Two of these ribs hang the wing of a 60 kg drone in its fuselage. Design one; both are alike, and we build 100 a year.

Take y from the rear face of the front wing frame, and z above the ground. The rear wing frame's front face is at y 414. Both frames are 6 mm thick, with a slot 6.3 wide and 24.3 high for the rib, centred at z 482.

The wing's tube, 35 mm in diameter, crosses the rib at y 197, z 538 and is bonded in it. In a 3 g gust it lifts each rib with 880 N.

Below lies a fuel tank whose top, with its straps, reaches z 451. Above the tube there is room up to z 570. Petrol vapour and some damp are possible. Keep it light.

Think of it as a short beam between two frames, loaded near its middle. The moment is 880 N x 197 x 217 / 414 = 91 N m, so the rib is deepest at the tube, 103 mm, and slopes down to 40 at the frames.

It is 6 mm plywood, to suit the slots, laser-cut and sealed. At the tube's hole about 5,100 mm³ of section modulus remains, which gives 18 MPa. A tab 24 high at each end passes through its frame. The front one carries 461 N, or 3.2 MPa of mean shear.

The hole is 35.3, which leaves 0.15 all round for glue, and 9 of wood stands above it. Two holes of 48 and two of 30 take out weight where the moment is lower. At least 17 of wood is left below each.

The lower edge lies at z 462, so the rib clears the tank's straps by 11.

CAD program (FreeCAD, mm):

```python
"""Centre rib. Carries the wing joiner, the wing's tube, between the two wing frames.
Lying flat: x runs aft from the drone's nose, so that the brief's y 0 is x 993 here, and y is the height above the ground."""

import FreeCAD as App
import Part
from FreeCAD import Vector

BOND = 0.15  # glue line
PLY = 6
FRONT_SPAR_FRAME_Y, REAR_SPAR_FRAME_Y = 990, 1410  # middles of the two wing frames, aft of the nose
CENTRE_RIB_TAB = (470, 494)
JOINER_Y, JOINER_Z = 1190, 538  # axis of the wing's tube, aft of the nose and above the ground
JOINER_D = 35

start, end = FRONT_SPAR_FRAME_Y + PLY / 2, REAR_SPAR_FRAME_Y - PLY / 2
low, high = CENTRE_RIB_TAB

outline = Part.makePolygon([
    Vector(start, low - 8, 0),
    Vector(end, low - 8, 0),
    Vector(end, high + 8, 0),
    Vector(JOINER_Y + 50, JOINER_Z + 27, 0),
    Vector(JOINER_Y - 50, JOINER_Z + 27, 0),
    Vector(start, high + 8, 0),
    Vector(start, low - 8, 0),
])
part = Part.Face(outline).extrude(Vector(0, 0, PLY))
tabs = Part.makeBox(end - start + 2 * PLY, high - low, PLY, Vector(start - PLY, low, 0))
part = part.fuse(tabs).removeSplitter()

holes = [
    Part.makeCylinder(radius, PLY + 2, Vector(x, y, -1))
    for x, y, radius in (
        (JOINER_Y, JOINER_Z, JOINER_D / 2 + BOND),
        (JOINER_Y - 80, 505, 24),
        (JOINER_Y + 80, 505, 24),
        (JOINER_Y - 140, 494, 15),
        (JOINER_Y + 140, 494, 15),
    )
]

result = part.cut(holes)
Part.show(result)
```
